- Long side wall of the welded frame of a low trolley carrier; 120 a year.
- Datum: x from the drive axle, z from the floor. It stands on the base plate at z = 38, between end walls at x = ±712.
- Load: 210 N m of bending at x = 0.
- A 200 mm wheel, axle at z = 100, comes out sideways through it. A key must reach four screws at x = 128 and 168, z = 78 and 122.
- Outside, skins take M5 screws at z = 120 to 213. Inside, motor drives (screws at x = 271 to 405 and -291 to -385) and cable ducts (z = 213) take M4.
- A lifting deck comes down to z = 241 between x = ±565; covers beyond start at z = 270.
- After welding, a milling head of 80 mm radius works at x = ±455, 85 inside the wall.
- Wet-mopped floors, disinfectant.

Everything here hangs on the wheel opening. An arch of 104 mm radius lets the wheel out and leaves only 34 mm of rail above it, up to z = 238. As a flat 5 mm strip that has a section modulus of 963 mm³, and 210 N m gives 218 MPa, over the yield of 304. So I bend the top edge inward into a 40 mm flange. That would bring it down to about 150 MPa if the rail were held from bowing sideways, but nothing holds it over the arch, and a free angle bends about its own slanting axes: the arch's inner edge would still see about 215 MPa, against a yield of 205. So a flat bar of 304, 200 x 20 x 3 mm, is welded to the inside of the wall, from x = -100 to 100 and z = 206 to 226; with it the stress is about 154 MPa. Its fillets are 2 mm, all the land that the arch leaves below it, and run all round, so that no disinfectant creeps in behind.

The flange stops at x = ±380, because the milling head needs the room beyond. There the rail is flat and lower, and its ends rise again to z = 258, behind the end skins and clear of the covers.

Stainless 304 needs no paint against disinfectant. The blank is laser-cut with the arch and four 20 mm key holes, then bent once. The bar goes on after the bend, which starts only 0.5 mm above it. At 5 mm the rail is thick enough to tap M5 and M4 directly, so skins, drives and ducts need no nuts behind the wall.

The model, in OpenSCAD:

```openscad
// Side rail.

$fn = 96;
eps = 0.01;

CLEARANCE = 30;
SKIN = 1.5;
BODY_Y = 307;  // half the width over the skin; the screw heads make up 620
FLANK_X = 570;  // seam between flank and nose
CORNER_X = 712;
FLANK_SCREWS = [[-205, 213], [205, 213], [-205, 123], [205, 123], [-240, 123], [325, 123]];  // x and z
FLANK_END_SCREWS = [for (x = [-520, 520], z = [123, 213]) [x, z]];
NOSE_SCREWS = [[606, 120], [676, 120], [700, 213]];
FLOOR_T = 8;
FLOOR_TOP = CLEARANCE + FLOOR_T;
FRAME_T = 5;
FRAME_R = 6.5;
RAIL_Y = BODY_Y - SKIN - FRAME_T;  // inner face of a side rail
RAIL_TOP = 238;
RAIL_END_TOP = 258;
RAIL_FLANGE = 40;
RAIL_FLANGE_X = 380;  // the flange leaves the mill's spindle room over the posts' seats
WHEEL_ARCH = 104;  // a drive wheel comes out through the rail
KEY_HOLE = 20;  // a key reaches its rocker's screws
ARCH_BAR = [200, 3, 20];  // stiffens the rail over the arch; welded on all round, after the bend
ARCH_BAR_Z = 206;
FRONT_X = CORNER_X;
DUCT_Z = 213;
DUCT_SCREWS = [230, 385, 545];
WHEEL_D = 200;
HEAD_X = 148;
HEAD_SCREWS = [40, 44];
SERVO_X = 338;
SERVO_Z = 162;
SERVO_SCREWS = [134, 56];
LIFT_SERVO_SCREWS = [94, 56];

// The corners of a rectangle of screws.
function grid(span, centre = [0, 0]) =
    [for (i = [-1, 1], j = [-1, 1]) centre + [i * span[0] / 2, j * span[1] / 2]];

function arc(centre, r, from, to, steps = 24) =
    [for (i = [0:steps]) let (a = from + (to - from) * i / steps) centre + r * [cos(a), sin(a)]];

SKIN_HOLES = concat(FLANK_SCREWS, FLANK_END_SCREWS, [for (side = [-1, 1], p = NOSE_SCREWS) [side * p[0], p[1]]]);
SERVO_HOLES = concat(grid(SERVO_SCREWS, [SERVO_X, SERVO_Z]), grid(LIFT_SERVO_SCREWS, [-SERVO_X, SERVO_Z]));
ROCKER_SCREWS = grid(HEAD_SCREWS, [HEAD_X, WHEEL_D / 2]);
DUCT_HOLES = [for (side = [-1, 1], x = DUCT_SCREWS) [side * x, DUCT_Z]];

notch = RAIL_TOP - FRAME_R - 2 * FRAME_T;

module holes(points, d) {
    for (p = points) translate(p) circle(d = d);
}

// The upright web, in x and z.
module web() {
    end_size = [FRONT_X - FLANK_X, RAIL_END_TOP - notch + 20];
    difference() {
        union() {
            translate([-FRONT_X, FLOOR_TOP]) square([2 * FRONT_X, notch - FLOOR_TOP]);
            for (side = [-1, 1])  // behind the noses' walls, and clear of the hoods
                translate([side * (FLANK_X + FRONT_X) / 2, RAIL_END_TOP - end_size[1] / 2])
                    offset(r = 6) offset(delta = -6) square(end_size, center = true);
        }
        translate([0, WHEEL_D / 2]) circle(WHEEL_ARCH, $fn = 360);
        translate([-WHEEL_ARCH, 0]) square([2 * WHEEL_ARCH, WHEEL_D / 2]);
        holes(ROCKER_SCREWS, KEY_HOLE);
        holes(SKIN_HOLES, 5);  // M5
        holes(concat(SERVO_HOLES, DUCT_HOLES), 4);  // M4
    }
}

// The section of the bent flange, in y and z.
module flange() {
    outer = -RAIL_Y - FRAME_T;
    edge = outer + RAIL_FLANGE;
    bend = [-RAIL_Y + FRAME_R, RAIL_TOP - FRAME_T - FRAME_R];
    polygon(concat(
        [[outer, notch - eps]],
        arc(bend, FRAME_R + FRAME_T, 180, 90),
        [[edge, RAIL_TOP], [edge, RAIL_TOP - FRAME_T]],
        arc(bend, FRAME_R, 90, 180),
        [[-RAIL_Y, notch - eps]]
    ));
}

union() {
    translate([0, -RAIL_Y, 0]) rotate([90, 0, 0]) linear_extrude(FRAME_T) web();
    translate([-RAIL_FLANGE_X, 0, 0]) rotate([90, 0, 90]) linear_extrude(2 * RAIL_FLANGE_X) flange();
    translate([-ARCH_BAR[0] / 2, -RAIL_Y - eps, ARCH_BAR_Z]) cube(ARCH_BAR + [0, eps, 0]);
}
```
